Inside a control transformer's coil, this part separates the 480 V windings from the 24 V winding wound over them.

- It lies on the outer mains winding: a rounded rectangle of 44.0 × 55.9 mm with 8.6 mm corners.
- The flanges of the coil former stand 39 mm apart.
- The mains turns below stop 5.6 mm short of each flange, and the 24 V turns above stop 4.2 mm short. Tape fills both gaps.
- Test voltage: 3 kV for one minute.
- Creepage between the two circuits: at least 9 mm.
- The 24 V winding is 1.25 mm wire, wound on under tension.
- Class 105; soaked in varnish afterwards.
- Every 0.1 mm of thickness is taken from a tight winding window.

Polyester film suits class 105 and can be wound on the same spindle as the wire, so the coil never leaves the machine. Six flat plies make up 0.3 mm. The test then puts 3,000 / 0.3 = 10 kV on each millimetre, and a pinhole or a nick from the thick wire in one ply is covered by the others. Thicker board would take room from the copper.

The width matters as much as the thickness. The film spans the full 39 mm from flange to flange, so the surface path between the circuits has to go out to the flange, round the film's edge and back: 5.6 + 0.3 + 4.2 = 10.1 mm. If the film stopped at the ends of the turns, most of that path would be lost. It follows the winding's rounded rectangle and has no openings, since all leads leave beyond its ends.

The model, in CadQuery:

```python
"""Barrier."""

import cadquery as cq

CORE_W = 85.8
LEG = CORE_W / 6
TONGUE = 2 * LEG
STACK = 35
BOBBIN_L = 42
TONGUE_PLAY = 0.4
STACK_PLAY = 0.6
BORE_R = 0.5
SIDE_WALL = 1.1
CROWN_WALL = 1.5
BORE_W, BORE_H = TONGUE + TONGUE_PLAY, STACK + STACK_PLAY
TUBE_W, TUBE_H, TUBE_R = BORE_W + 2 * SIDE_WALL, BORE_H + 2 * CROWN_WALL, BORE_R + SIDE_WALL
FLANGE_T = 1.5
PRIMARY_ENAMEL = 0.334
COIL_L = BOBBIN_L - 2 * FLANGE_T
BULGE, CORNER_GROWTH = 1.35, 1.1  # the turns stand further out above and below the core
INNER_LAYERS = 8
OUTER_LAYERS = 10
FILM, BARRIER, BOW = 0.1, 0.3, 1.05  # the layers count as not nested, and as bowed by 5%
INNER_BUILD = round(BOW * INNER_LAYERS * PRIMARY_ENAMEL, 1)
OUTER_BUILD = round(BOW * OUTER_LAYERS * PRIMARY_ENAMEL, 1)
OUTER_AT = INNER_BUILD + FILM
BARRIER_AT = OUTER_AT + OUTER_BUILD


def turn(build):
    """Width, height and corner radius of a turn that lies so far out from the tube."""
    return TUBE_W + 2 * build, TUBE_H + 2 * BULGE * build, TUBE_R + CORNER_GROWTH * build


start = BARRIER_AT
build = BARRIER
length = COIL_L

outer_w, outer_h, outer_r = turn(start + build)
inner_w, inner_h, inner_r = turn(start)

core = cq.Workplane("XY").box(inner_w, inner_h, length).edges("|Z").fillet(inner_r)
wound = cq.Workplane("XY").box(outer_w, outer_h, length).edges("|Z").fillet(outer_r).cut(core)

result = wound
```
